- Takes the drive low down in a servo's gear room and hands it to a pinion above a fixed post.
- Datum: underside of its teeth, z 0, on its own axis.
- Driven by a 13-tooth pinion: module 0.3, 20°, shift +0.5, 9.0 mm away, teeth up to z 1.5. Ratio 47:13.
- Post: 7.8 mm across up to z 4.45, with a 4.4 mm bush flange on it up to z 4.75.
- Carries a 10-tooth pinion, module 0.4, shift +0.4, from z 4.8 up. Where the wheel holds them, its teeth are cut to 4.4 mm diameter.
- Room: another wheel sweeps over at z 7.5. A 6.4 mm pinion stands 9 mm away from z 1.75 up, with a 4 mm thrust face under it down to z 1.55, and a wheel turns below z -0.2.
- 0.28 N m at stall, 1,700 rpm; greased, 70 °C.
- 1,500 a year.

The post stands where a flat wheel would have its hub, so this wheel is a cup turned upside down over it.

- The rim has 47 teeth of module 0.3, shifted by -0.5 to suit the pinion. It is 14.4 mm across and 1.4 thick, which keeps it under the neighbouring pinion.
- The hub is 10.4 mm outside and 8.4 inside. That clears the post by 0.3 mm and the neighbouring pinion by 0.6, with a 1 mm wall.
- Its roof, from z 4.8 to 7.25, gives the pinion 2.45 mm of hold and stays under the wheel above.
- A star-shaped hole takes the pinion's shortened teeth. Their tips centre it and their flanks carry the torque, with 0.01 to 0.02 mm for retaining compound.
- R0.55 fillets ease the corners at the hub's foot and under its roof.

420 stainless is turned from both ends, broached, hobbed and hardened.

CAD program (CadQuery, mm):

```python
"""Second wheel. Its hollow hub stands over the fixed post and lifts the pinion to the wheel above."""

import math
import cadquery as cq

LEAD_IN = 0.3


class Gear:
    def __init__(self, module, teeth, shift, thinned):
        self.module = module
        self.teeth = teeth
        self.shift = shift
        self.thinned = thinned  # its half of the mesh's backlash

    @property
    def pitch_d(self):
        return self.module * self.teeth

    @property
    def tip_d(self):
        return self.pitch_d + 2 * self.module * (1 + self.shift)

    @property
    def root_d(self):
        return self.pitch_d - 2 * self.module * (DEDENDUM - self.shift)


PRESSURE_ANGLE, SHIFT, DEEP_SHIFT = 20, 0.4, 0.5  # the driving pinion is bored through, and the larger shift thickens the rim round its bore
FREE, CLOSE = 0.02, 0.015  # teeth are thinned less toward the servo's output, where play shows most
DEDENDUM, HOB_TIP_R = 1.25, 0.38  # in modules
FIRST_PINION, SECOND_WHEEL = Gear(0.3, 13, DEEP_SHIFT, FREE), Gear(0.3, 47, -DEEP_SHIFT, FREE)
SECOND_PINION = Gear(0.4, 10, SHIFT, CLOSE)
THIRD_PINION = Gear(0.5, 10, SHIFT, CLOSE)
STUB = {FIRST_PINION: (4.2, 3.7), SECOND_PINION: (4.4, 3.7), THIRD_PINION: (5.4, 4.6)}
STUB_TIP_GAP = 0.01
STUB_FLANK_GAP = 0.02
SECOND_WHEEL_W = 1.4
CUP_D, CUP_BORE_D, CUP_R = 10.4, 8.4, 0.55  # the second wheel's raised hub
FLANGE_T = 0.3
END_PLAY = 0.05
BRIDGE_Z = 34.8
SECOND_WHEEL_Z = 30.35
CUP_TOP_Z = 37.6
SECOND_Z = BRIDGE_Z + FLANGE_T + END_PLAY


def polar(r, degrees):
    return r * math.cos(math.radians(degrees)), r * math.sin(math.radians(degrees))


def half_tooth(gear, r):
    """Half the angle that an involute tooth takes at radius r."""
    alpha = math.radians(PRESSURE_ANGLE)
    here = math.acos(min(1, gear.pitch_d / 2 * math.cos(alpha) / r))
    thickness = gear.module * (math.pi / 2 + 2 * gear.shift * math.tan(alpha)) - gear.thinned
    return math.degrees(thickness / gear.pitch_d + math.tan(alpha) - alpha - math.tan(here) + here)


def root_fillet(gear):
    """(radius, angle from the middle of the gap) along the fillet that the hob's rounded tip leaves, from the root up."""
    alpha, pitch_r, tip_r = math.radians(PRESSURE_ANGLE), gear.pitch_d / 2, HOB_TIP_R * gear.module
    sunk = pitch_r - gear.root_d / 2 - tip_r
    aside = gear.module * (math.pi / 4 - DEDENDUM * math.tan(alpha)) - tip_r * (1 - math.sin(alpha)) / math.cos(alpha) + gear.thinned / 2
    points = []
    for normal in map(math.radians, (90, 65, 45, 30, PRESSURE_ANGLE)):
        ray = sunk / math.sin(normal) + tip_r
        u, v = ray * math.cos(normal), pitch_r - ray * math.sin(normal)
        points.append((math.hypot(u, v), math.degrees(math.atan2(u, v) - (sunk / math.tan(normal) - aside) / pitch_r)))
    return points


def teeth_outline(gear):
    """Involute teeth, the first on +x."""
    tip, step = gear.tip_d / 2, 360 / gear.teeth
    blend = [(r, step / 2 - angle) for r, angle in root_fillet(gear)]
    (root, at_root), foot = blend[0], blend[-1][0]
    flank = [blend[-1], *[(r, half_tooth(gear, r)) for r in (foot + (tip - foot) * part for part in (0.15, 0.4, 0.7))], (tip, half_tooth(gear, tip))]
    outline = cq.Workplane("XY").moveTo(*polar(root, -at_root))
    for middle in (k * step for k in range(gear.teeth)):
        for curve in (blend, flank):
            outline = outline.spline([polar(r, middle - angle) for r, angle in curve[1:]], includeCurrent=True)
        outline = outline.threePointArc(polar(tip, middle), polar(tip, middle + flank[-1][1]))
        for curve in (flank, blend):
            outline = outline.spline([polar(r, middle + angle) for r, angle in curve[-2::-1]], includeCurrent=True)
        outline = outline.threePointArc(polar(root, middle + step / 2), polar(root, middle + step - at_root))
    return outline.close()


def star_hole(pinion):
    """The broached hole for a pinion's stub: the tips centre it, and the flanks carry the torque."""
    tip, pilot = STUB[pinion][0] / 2 + STUB_TIP_GAP, STUB[pinion][1] / 2
    flank = [(r, half_tooth(pinion, r) + math.degrees(STUB_FLANK_GAP / r)) for r in (pilot, (pilot + tip) / 2, tip)]
    step = 360 / pinion.teeth
    hole = cq.Workplane("XY").moveTo(*polar(pilot, -flank[0][1]))
    for middle in (k * step for k in range(pinion.teeth)):
        hole = (
            hole.spline([polar(r, middle - angle) for r, angle in flank[1:]], includeCurrent=True)
            .threePointArc(polar(tip, middle), polar(tip, middle + flank[-1][1]))
            .spline([polar(r, middle + angle) for r, angle in flank[-2::-1]], includeCurrent=True)
            .lineTo(*polar(pilot, middle + step - flank[0][1]))
        )
    return hole.close()


def rims(part, d):
    """A part's circular edges of one diameter, from the lowest up."""
    return part.edges("%CIRCLE").filter(lambda edge: math.isclose(edge.radius(), d / 2)).sort(lambda edge: edge.Center().z).vals()


height = CUP_TOP_Z - SECOND_WHEEL_Z
wheel = (
    teeth_outline(SECOND_WHEEL)
    .extrude(SECOND_WHEEL_W)
    .union(cq.Workplane("XY").circle(CUP_D / 2).extrude(height))
    .edges(">Z")
    .chamfer(LEAD_IN)
    .cut(cq.Workplane("XY").circle(CUP_BORE_D / 2).extrude(SECOND_Z - SECOND_WHEEL_Z))
)
wheel = wheel.newObject([rims(wheel, CUP_D)[0], rims(wheel, CUP_BORE_D)[-1]]).fillet(CUP_R)

result = wheel.cut(star_hole(SECOND_PINION).extrude(height))
```
